Two 12 x 24 x 6 mm ball bearings in a drone motor sit 15 mm apart, and their inner rings, 15.8 mm outside, must be held at that distance while a 12 mm shaft is pressed through both, so that no press force crosses the balls. A fixed sleeve of 21 mm bore already spaces the outer rings, and the shaft, whose end tapers from 11 mm, arrives last and must find its way in unseen. In service the part turns with the shaft at up to 4000 rpm and may pass on the rotor's whole thrust of 147 N; with six motors to an aircraft, 900 are needed a year.

What matters is length: the part must match the outer sleeve's 15 mm, or the bearings are loaded against each other. It is turned from 6061 bar and faced to the length of that sleeve.

The bore is 12.1 mm, free on the shaft. The outside is 15.5 mm, so the ends press on the inner rings only. This leaves 74 mm² of metal, and 147 N gives 2 MPa. Pressing the shaft in loads it more: at the tightest fit, 0.017 mm of interference, one inner ring drags on the shaft with about 2 kN, which the part carries to the other ring at 27 MPa. 6061-T6 yields at about 240 MPa, so aluminium is ample.

A plain tube could drop sideways in the 21 mm sleeve before the shaft comes, and block it. A collar at mid-length, 2 mm wide and 20.5 mm across, keeps it within 0.25 mm of centre. The shaft's tapered end, 0.5 mm smaller all round, then finds the bore. Once the shaft is in, the collar runs clear of the fixed sleeve.

CAD program (CadQuery, mm):

```python
"""Shaft spacer. Between the inner rings, so that pressing the shaft in loads no ball. Its collar centres it until the shaft is through."""

import cadquery as cq

BEARING = (12, 24, 6)
BEARING_Z = (0, 21)
LIP_D = 21

SPACER = (BEARING[1] - 0.1, LIP_D, BEARING_Z[1] - BEARING[2])
INNER_SPACER, INNER_COLLAR = (BEARING[0] + 0.1, 15.5), (LIP_D - 0.5, SPACER[2] / 2 - 1, 2)

(bore, d), length = INNER_SPACER, SPACER[2]
collar_d, collar_z, collar_width = INNER_COLLAR

collar = cq.Workplane("XY", origin=(0, 0, collar_z)).circle(collar_d / 2).extrude(collar_width)

result = (
    cq.Workplane("XY")
    .circle(d / 2)
    .extrude(length)
    .union(collar)
    .faces(">Z")
    .workplane()
    .hole(bore)
)
```
